We need a stand that holds a 125 g swimming robot upright on the bench while its arms beat in air. The robot must lift straight off and must not slide or turn.

Take the point where the robot's axis meets its flat underside as datum, with y rearward. That underside is 27 mm wide and runs from y −23.5 to a round back at y +13.5. A round boss, 10 mm across, crosses it along y from −25 to +13. Its axis lies in the plane of the underside, so half of it hangs below. The tail screw goes in along that axis from the front, and its head stands 0.1 mm out of the boss. Two 4.5 mm holes open downward at x ±9, y −20.8, and are free for 7.6 mm.

Drips of glycerine will run down it. Three are built a year.

Since half the boss hangs below the robot, the top needs a trough as well as a flat. The trough has a radius of 5.3 mm, 0.3 mm more than the boss, and the underside rests on the flat either side. Two 4 mm pegs, 7 mm long, enter the 4.5 mm holes and stop the robot turning or sliding; their chamfered ends help it on.

I print the post in ABS on its foot. It is a hollow column, 26 × 42 mm and 40 mm high, with 1.4 mm walls, because it carries little more than 1 N. The top is 6.6 mm thick, which leaves 1.3 mm under the trough. A round foot of 52 mm spreads the base beyond the narrow column. The cavity is open below, so the print's supports come out there.

CAD program (OpenSCAD, mm):

```openscad
// Bench post. It stands on z = 0; the brief's datum lies above that, at z = STAND_H.

$fn = 96;

BOX_Z = 5; // the robot's underside, in the robot's own heights
BOX_FRONT = 25;
BOX_EDGE = 1.5;
BOSS_D = 10; // tail boss
BOSS_BACK = 13;
TAIL_SCREW_Z = BOSS_D / 2;
LEAD_IN = 0.3; // half the chamfer on the pegs' ends
FLOOD_X = 9;
FLOOD_Y = -20.8;
STAND_W = 26;
STAND_FRONT = 27;
STAND_BACK = 15;
STAND_H = 40;
STAND_R = 3;
STAND_WALL = 1.4;
STAND_LIP = 2.5;
STAND_LID = 6.6;
STAND_PLAY = 0.3;
FOOT_D = 52;
FOOT_T = 2.4;
STAND_PEG_D = 4;
STAND_PEG_L = 7;
LIFT = STAND_H - BOX_Z;
eps = 0.01;

module rounded_rectangle(w, l, r) {
    offset(r = r) square([w - 2 * r, l - 2 * r], center = true);
}

module peg() {
    translate([0, 0, -eps]) hull() {
        cylinder(d = STAND_PEG_D, h = STAND_PEG_L - 2 * LEAD_IN + eps);
        cylinder(d = STAND_PEG_D - 4 * LEAD_IN, h = STAND_PEG_L + eps);
    }
}

difference() {
    union() {
        translate([0, (STAND_BACK - STAND_FRONT) / 2, 0]) difference() {
            union() {
                linear_extrude(STAND_H)
                    rounded_rectangle(STAND_W, STAND_BACK + STAND_FRONT, STAND_R);
                cylinder(d = FOOT_D, h = FOOT_T, $fn = 192);
            }
            translate([0, 0, -eps])
                linear_extrude(STAND_H - STAND_LID + eps)
                    rounded_rectangle(STAND_W - 2 * STAND_WALL,
                                      STAND_BACK + STAND_FRONT - 2 * STAND_WALL,
                                      STAND_R - STAND_WALL);
        }
        // pegs for the flood holes
        for (x = [-FLOOD_X, FLOOD_X])
            translate([x, FLOOD_Y, STAND_H]) peg();
    }
    // cradle for the tail boss
    translate([0, BOSS_BACK + STAND_PLAY, LIFT + TAIL_SCREW_Z])
        rotate([90, 0, 0])
            cylinder(r = BOSS_D / 2 + STAND_PLAY, h = BOSS_BACK + BOX_FRONT + 2 * STAND_PLAY);
    // low lip under the tail screw
    translate([-STAND_W / 2 - eps, BOX_EDGE - BOX_FRONT - STAND_FRONT, LIFT + STAND_LIP])
        cube([STAND_W + 2 * eps, STAND_FRONT, STAND_H]);
}
```
